The power transistors of a robot joint sit on a circuit board that has no air flow. Their heat must go down into the joint's aluminium casting, and this part is the way.
- The board's underside is 20 mm above the casting's flat deck.
- A soft, insulating gap pad covers the hot area, 30 × 10 mm. It is 1 mm thick when pressed and conducts 3 W/m K.
- From board to deck, at most 2.5 K per watt, pad included.
- A second board's edge passes 1 mm from one long side of the hot area.
- It must stay put under vibration, and come out from above once the board is off.
- 1,500 a year.

Most of the resistance lies in the pad, so the block should touch all of it and otherwise stay simple. I make it 30 × 10 mm and 19 mm high, which leaves exactly the pad's 1 mm below the board.

Two M3 screws at ±10 mm hold it to the deck. Their heads are sunk 12 mm in 6 mm counterbores, so nothing conductive stands up under the pad and 7 mm of metal is clamped. The counterbores cut the top face to 243 mm². The pad then costs 0.001 / (3 × 0.000243) = 1.4 K/W. The aluminium adds about 0.45 K/W, taking 167 W/m K. That makes 1.8, and leaves 0.7 for the dry joint at the deck.

A sawn length of 6061 flat bar already has the right section. Only its two ends, which become top and bottom, are faced, and the holes drilled.

CAD program (OpenSCAD, mm):

```openscad
// Heat block. Leads the heat of the motor's bridge from the drive board down into the casting.

$fn = 96;

CLEARANCE = 3.4;   // M3
COUNTERBORE = 6;   // M3
HIGH_STANDOFF = 20;
SINK_LENGTH = 30;
SINK_WIDTH = 10;
SINK_SCREWS = 10;
SINK_GRIP = 7;
GAP_PAD = 1;
SINK_HEIGHT = HIGH_STANDOFF - GAP_PAD;
eps = 0.5;

module sink_hole() {
    translate([0, 0, -eps])
        cylinder(d = CLEARANCE, h = SINK_HEIGHT + 2 * eps);
    translate([0, 0, SINK_GRIP])
        cylinder(d = COUNTERBORE, h = SINK_HEIGHT - SINK_GRIP + eps);
}

difference() {
    translate([-SINK_LENGTH / 2, -SINK_WIDTH / 2, 0])
        cube([SINK_LENGTH, SINK_WIDTH, SINK_HEIGHT]);
    for (side = [1, -1])
        translate([side * SINK_SCREWS, 0, 0])
            sink_hole();
}
```
